Cover the left side of a bench seat's foam cushion. A separate cover goes over nose, top and tail.

Datum: the plywood base's underside, at the nose's centre.
- Side view: 61 mm high; a nose of 40 mm radius, centred 21 mm up; the top falls from 382 mm back on a 350 mm radius to the tail at 512 mm, whose upper edge is rounded at 12 mm radius.
- Seen from above, the side is upright and slightly hollow: 238 mm from the centre line at 40 mm ahead, 204 mm at 62 mm back, 152 mm at the tail, blended at 100 mm radius.
- The cover is sewn to this part, with 4 mm piping, over nose, top and tail. Its own flaps are fixed under the base over the first and last 20 mm.
- The base runs from 8 to 512 mm and takes staples 12.8 mm wide.
- Hands rub here; sweat and wiping down.
- 2,000 a year.

Sweat, rubbing and wiping call for PVC leathercloth, 1 mm thick. The cushion's side is upright everywhere, so the sheet bends in one direction only. A flat blank, cut with a steel-rule die, lies on it without darts or pleats.

The outline is the cushion's own side view, nose and tail included, so that its edge meets the cover along one continuous piped seam. A panel that stopped at the seam line would leave nothing to sew through and would sew up about 8 mm short, so the blank is 8 mm larger along every edge that is sewn to the cover. The seam is sewn inside out, and this edge then turns in behind the panel, as the model has it. Round the nose its raw edge shortens by π x (48 - 32) = 50 mm as it turns, so the die cuts ten V notches there, 5 mm wide and 5 mm deep; the tail's rounded edge takes four more. They close in the turn, and the model shows none. The piping's flange, about 1 mm, and the cover's own edge lie behind this one. The cover's designer is asked to draw that edge 2 mm behind the panel, where the foam gives, and the plywood's designer to take 3 mm off the base's sides over the last 8 mm. The blank is cut to the length of the curved side, not shorter: a panel pulled tight would bridge the hollow.

Along the bottom a lip folds 20 mm under the plywood. Staples down its middle then sit about 10 mm from both the fold and the raw edge. At the hollow the fold turns by 12° (0.21 rad), so the raw edge must spread by 20 x 0.21 = 4 mm. An uncut lip would pull tight there, so the die slits it at the waist, 62 mm back, from the raw edge to 3 mm short of the fold. The slit opens by 17 x 0.21 = 3.6 mm, and the leathercloth stretches by the rest. The lip runs only from 28 to 492 mm back, because the cover's flaps fill the first and last 20 mm of the base. Stopping there avoids a double layer at the corners.

The model, in FreeCAD:

```python
"""Left seat panel."""

import FreeCAD as App
import Part
from FreeCAD import Vector
from math import asin, cos, sin

SEAT_L = 512
SEAT_T = 61
NOSE_R = 40
BOARD_AT = 8
TAIL_L = 130
TAIL_R = 350
TAIL_EDGE = 12
SEAT_W, WAIST_W, SEAT_REAR_W, WAIST_AT, WAIST_R = 476, 408, 304, 62, 100  # the waist leaves room for the fingers round the grips
VINYL = 1
LIP = 20
SEAM = 8  # turned in behind the panel where the cover is sewn on
SLIT_SHORT, SLIT_OPEN, SLIT_TURN = 3, 3.6, 12.5  # stops short of the fold, and runs square to it


def seat_plan(grow):
    """The half of the seat at +X from above, its side moved out by grow."""
    up = Vector(0, 0, 1)
    waist = Vector(WAIST_W / 2, WAIST_AT, 0)
    to_front = Vector(SEAT_W / 2, -NOSE_R, 0) - waist
    to_rear = Vector(SEAT_REAR_W / 2, SEAT_L, 0) - waist
    front_out = up.cross(to_front).normalize()
    rear_out = to_rear.cross(up).normalize()
    waist_out = (front_out + rear_out).normalize()

    # the waist's arc is centred outside the seat
    centre = waist + waist_out * (WAIST_R / waist_out.dot(front_out))
    radius = WAIST_R - grow
    arc_front = centre - front_out * radius
    arc_rear = centre - rear_out * radius
    front = waist + to_front * 2 + front_out * grow
    rear = waist + to_rear * 1.2 + rear_out * grow

    arc = Part.Arc(arc_front, centre - waist_out * radius, arc_rear).toShape()
    lines = Part.makePolygon(
        [arc_rear, rear, Vector(0, rear.y, 0), Vector(0, front.y, 0), front, arc_front]
    )
    plan = Part.Face(Part.Wire([arc] + lines.Edges))
    plan.translate(Vector(0, 0, -2 * SEAT_T))
    return plan.extrude(Vector(0, 0, 4 * SEAT_T))


def round_tail(solid, y, radius):
    """Round the top edge of the tail, which ends at y."""
    edges = [
        e for e in solid.Edges
        if all(abs(v.Y - y) < 1e-4 and v.Z > 1 for v in e.Vertexes)
    ]
    return solid.makeFillet(radius, edges)


def seat_side():
    """The cushion from the side: a rolled nose that hangs in front of the board, a flat top and a falling tail."""
    middle = SEAT_T - NOSE_R
    tail_y, tail_z = SEAT_L - TAIL_L, SEAT_T - TAIL_R
    angle = asin(TAIL_L / TAIL_R)
    top_front = Vector(0, 0, SEAT_T)
    top_rear = Vector(0, tail_y, SEAT_T)
    nose_end = Vector(0, 0, middle - NOSE_R)
    tail_end = Vector(0, SEAT_L, tail_z + TAIL_R * cos(angle))

    nose = Part.Arc(top_front, Vector(0, -NOSE_R, middle), nose_end).toShape()
    bottom = Part.makePolygon([
        nose_end,
        Vector(0, BOARD_AT, middle - NOSE_R),
        Vector(0, BOARD_AT, 0),
        Vector(0, SEAT_L, 0),
        tail_end,
    ])
    tail = Part.Arc(
        tail_end,
        Vector(0, tail_y + TAIL_R * sin(angle / 2), tail_z + TAIL_R * cos(angle / 2)),
        top_rear,
    ).toShape()
    top = Part.LineSegment(top_rear, top_front).toShape()
    face = Part.Face(Part.Wire([nose] + bottom.Edges + [tail, top]))
    return round_tail(face.extrude(Vector(SEAT_W, 0, 0)), SEAT_L, TAIL_EDGE)


def seam_core():
    """The side view within the turned-in seam edge; the bottom edge isn't sewn to the cover."""
    middle, nose_r = SEAT_T - NOSE_R, NOSE_R - SEAM
    tail_y, tail_z, tail_r = SEAT_L - TAIL_L, SEAT_T - TAIL_R, TAIL_R - SEAM
    angle = asin((TAIL_L - SEAM) / tail_r)
    top_front = Vector(0, 0, middle + nose_r)
    top_rear = Vector(0, tail_y, SEAT_T - SEAM)
    nose_end = Vector(0, 0, middle - nose_r)
    tail_end = Vector(0, SEAT_L - SEAM, tail_z + tail_r * cos(angle))

    nose = Part.Arc(top_front, Vector(0, -nose_r, middle), nose_end).toShape()
    bottom = Part.makePolygon(
        [nose_end, Vector(0, 0, 0), Vector(0, SEAT_L - SEAM, 0), tail_end]
    )
    tail = Part.Arc(
        tail_end,
        Vector(0, tail_y + tail_r * sin(angle / 2), tail_z + tail_r * cos(angle / 2)),
        top_rear,
    ).toShape()
    top = Part.LineSegment(top_rear, top_front).toShape()
    face = Part.Face(Part.Wire([nose] + bottom.Edges + [tail, top]))
    return round_tail(face.extrude(Vector(SEAT_W, 0, 0)), SEAT_L - SEAM, TAIL_EDGE - SEAM)


outside = seat_plan(VINYL)
panel = (  # double along the seam; the die's notches are closed there
    seat_side()
    .common(outside)
    .cut(seat_plan(0).common(seam_core()))
    .cut(seat_plan(-VINYL))
)

lip = (
    Part.makeBox(
        SEAT_W, SEAT_L - BOARD_AT - 2 * LIP, VINYL, Vector(0, BOARD_AT + LIP, -VINYL)
    )
    .common(outside)
    .cut(seat_plan(-LIP))
)

# drawn open, as the lip lies round the hollow
slit = Part.Face(Part.makePolygon([
    Vector(-SLIT_SHORT, 0, 0),
    Vector(-LIP, SLIT_OPEN / 2, 0),
    Vector(-LIP, -SLIT_OPEN / 2, 0),
    Vector(-SLIT_SHORT, 0, 0),
])).extrude(Vector(0, 0, VINYL))
slit.Placement = App.Placement(
    Vector(WAIST_W / 2, WAIST_AT, -VINYL), App.Rotation(Vector(0, 0, 1), SLIT_TURN)
)

result = panel.fuse(lip.cut(slit)).removeSplitter()
Part.show(result)
```
